A welding robot's forearm is a one-sided beam with a wider root behind it. Lines hang beside the beam and can rub on it. The root has an access opening that must be closed against spatter, because motor leads run inside.

Measure x outward from the beam's flat side, y backward from the wrist's bend axis, and z up from that axis.

- The beam has M3 threads at y = 75 and y = 125, both at z = 0.
- The root's front wall is left as cast. It stands at y = 152.2 beside the beam and leans back to 153.8 at x = 90.
- The opening in that wall is 62 across, centred at x = 51, z = 0.
- A reducer flange of 43 radius surrounds the bend axis; stay at least 50 from that axis.

The only load is the rubbing of the lines. It must come off with simple tools. 150 a year.

One L-shaped piece does both jobs. Its long leg lines the beam from y = 58 to the root, and its short leg closes the opening. Printing it in PA12 powder needs no mould, and nylon is tough enough for lines that rub. The powder leaves a grainy skin that would chafe them, so the guard must be tumbled or vapour-smoothed before it is fitted.

Both legs are 6 thick. The short leg reaches x = 89, which is 7 past the opening's far edge, and at 70 high it also covers the opening above and below. The wall leans, so a gap of up to about 1.5 remains behind it; that keeps spatter out but is no seal.

The inner corner has a 12 radius, so lines aren't pressed into a sharp angle. The front end is bevelled, so a line slides over it. Seen from the side, the long leg narrows toward the wrist. Two M3 screws through the beam leg hold it, and the short leg needs none.

The screws pass through slots, and their heads lie in recesses. On the plain face even low button heads would stand 1.65 proud, where the lines rub, so each recess is 2 deep. And the short leg touches the wall beside the beam, while a cast wall can stand about 1 further forward and round 3.4 holes would give only 0.2. So each slot is 3.4 wide and 6 long in y, which gives an M3 screw 1.5 each way, and its recess is 6.5 wide and 9.5 long, so that the head has room at both ends. The guard is pushed up to the wall before its screws are tightened, and M3 x 10 screws reach 6 into the beam.

CAD program (CadQuery, mm):

```python
"""Cable guard. Lines the beam and closes the opening in the root. Here x = 0 is the opening's centre, so the beam's flat side lies at x = -51; y and z are the brief's."""

import math
import cadquery as cq


def hull(plane, *circles):
    """The outline stretched round circles (x, y, r), listed anticlockwise."""
    ways = [math.atan2(b[1] - a[1], b[0] - a[0]) - math.acos((a[2] - b[2]) / math.dist(a[:2], b[:2])) for a, b in zip(circles, circles[1:] + circles[:1])]
    rim = lambda c, way: (c[0] + c[2] * math.cos(way), c[1] + c[2] * math.sin(way))
    outline = plane.moveTo(*rim(circles[0], ways[-1]))
    for k, c in enumerate(circles):
        middle = ways[k - 1] + (ways[k] - ways[k - 1]) % math.tau / 2
        outline = outline.threePointArc(rim(c, middle), rim(c, ways[k])).lineTo(*rim(circles[(k + 1) % len(circles)], ways[k]))
    return outline.close()


CLEAR = {3: 3.4, 4: 4.5, 5: 5.5, 6: 6.6, 8: 9, 12: 14}

ROOT_FRONT = 152
BEAM_RIGHT = -50
GUARD_HOLES = [(75, 0), (125, 0)]
GUARD_T = 6
SLOT_L = 6  # lets the guard be pushed up to the cast wall
RECESS = (9.5, 6.5, 2)  # length, width and depth; keeps the button heads below the face that the lines rub on

face, side = ROOT_FRONT + 0.2, BEAM_RIGHT - 1
inner_x, inner_y = side + GUARD_T, face - GUARD_T

guard = (
    cq.Workplane("XY", origin=(0, 0, -34))
    .moveTo(side, 58)
    .lineTo(inner_x, 62)
    .lineTo(inner_x, inner_y - 12)
    .tangentArcPoint((inner_x + 12, inner_y), relative=False)
    .lineTo(38 - 3, inner_y)
    .tangentArcPoint((38, inner_y + 3), relative=False)
    .lineTo(38, face)
    .lineTo(side, face)
    .close()
    .extrude(70)
)
guard = guard.intersect(
    hull(cq.Workplane("YZ", origin=(-60, 0, 0)), (62, 0, 22), (150, -16, 18), (150, 18, 18)).extrude(110)
)

slots = (
    cq.Workplane("YZ", origin=(side, 0, 0))
    .pushPoints(GUARD_HOLES)
    .slot2D(SLOT_L, CLEAR[3])
    .extrude(GUARD_T)
)
recesses = (
    cq.Workplane("YZ", origin=(inner_x, 0, 0))
    .pushPoints(GUARD_HOLES)
    .slot2D(*RECESS[:2])
    .extrude(-RECESS[2])
)
guard = guard.cut(slots).cut(recesses)

result = guard
```
